The electronics of a crawlspace robot sit in a folded aluminium tub under a flat screwed lid. Dust and splashes must stay out, and the lid comes off for repairs.

- Tub and lid: 127 x 254 mm outside; the lid's corners are rounded to 2 mm, the tub's are square; walls 2.5 mm thick. Origin in the middle, y forward.
- Level flanges reach in from the outer faces. Left: 30 mm wide from y = -123.3 to -106, 20 mm from -87 to -50 and from -30 to 6. Right: 30 mm from -123.3 to -106, 20 mm from -87 to 6. Front: 20 mm, x = -30 to 30.
- Screws at (±45.5, -114), (±50.5, -79), (±50.5, -2), (±22, 114), each through a hard spacer 9 mm across that holds the gap at 2 mm.
- The seal must stay with the lid when it is lifted.
- 150 a year.

The gap is fixed at 2 mm, so the seal needs a material that fills it under light pressure: a thin lid with screws up to about 120 mm apart would bow over solid rubber. Closed-cell foam, 3 mm thick as cut, is squeezed by a third. Its adhesive face goes on the lid, so it lifts off in one piece.

It is laser-cut flat from sheet, which needs no die for 150 a year.

The ring is 5 mm wide. It covers the 2.5 mm wall edge and as much again inside, which allows for folding errors in the tub. Over each flange the foam widens to the flange's full area, so that it surrounds every screw and its spacer.

Eight 9 mm holes take the spacers, which let the screws clamp metal on metal.

The part in CadQuery (millimetres):

```python
"""Lid gasket."""

import cadquery as cq

FOAM_T = 3
SHEET_T = 2.5  # the tub's walls
HULL_L = 254
HULL_W = 127
WALL_X = HULL_W / 2
REAR_Y = -HULL_L / 2
RELIEF_W = 1.2
FLANGE_W = 20
REAR_FLANGE = (REAR_Y + SHEET_T + RELIEF_W, -106, 30)  # folded from the side wall and welded to the rear wall
FLANGES = {  # ends and width of each wall's lid flanges; none overhangs the bend of a wall that is folded later; the gap on the left leaves room for an antenna jack that hangs from the lid
    (0, -1): [], (-1, 0): [REAR_FLANGE, (-87, -50, FLANGE_W), (-30, 6, FLANGE_W)], (1, 0): [REAR_FLANGE, (-87, 6, FLANGE_W)], (0, 1): [(-30, 30, FLANGE_W)]}
LID_CORNER_R, GASKET_W, LID_STOP_D = 2, 5, 9
LID_SCREWS = [(side * 50.5, y) for side in (-1, 1) for y in (-79, -2)] + [(side * 22, 114) for side in (-1, 1)]
ROD_X = 56
ROD_ROOT_Y = -101
MOUNT_SCREW_IN, MOUNT_HOLES = 10.5, {4: -13, 3: 0.5}  # screws of a mount that stands on the lid, y by thread: only its M4 goes on through the lid into the tub's rear flange
MOUNT_BOLTS = [(side * (ROD_X - MOUNT_SCREW_IN), ROD_ROOT_Y + MOUNT_HOLES[4]) for side in (-1, 1)]
HULL_NUTS = LID_SCREWS + MOUNT_BOLTS


def lid_flanges():
    """For each flange: the way out through its wall, its middle on that wall's outer face, its length and its width."""
    for (u, v), flanges in FLANGES.items():
        for start, end, width in flanges:
            along = (start + end) / 2
            yield cq.Vector(u, v, 0), cq.Vector(u * WALL_X + abs(v) * along, v * HULL_L / 2 + abs(u) * along, 0), end - start, width


opening = (
    cq.Workplane("XY")
    .rect(HULL_W - 2 * GASKET_W, HULL_L - 2 * GASKET_W)
    .extrude(FOAM_T)
    .edges("|Z")
    .fillet(2)
)
gasket = (
    cq.Workplane("XY")
    .rect(HULL_W, HULL_L)
    .extrude(FOAM_T)
    .edges("|Z")
    .fillet(LID_CORNER_R)
    .cut(opening)
)

for out, middle, length, width in lid_flanges():
    size = (width, length) if out.x else (length, width)
    centre = middle - out * (width / 2)
    gasket = gasket.union(cq.Workplane("XY", origin=centre.toTuple()).rect(*size).extrude(FOAM_T))

stops = cq.Workplane("XY").pushPoints(HULL_NUTS).circle(LID_STOP_D / 2).extrude(FOAM_T)
result = gasket.cut(stops)
```
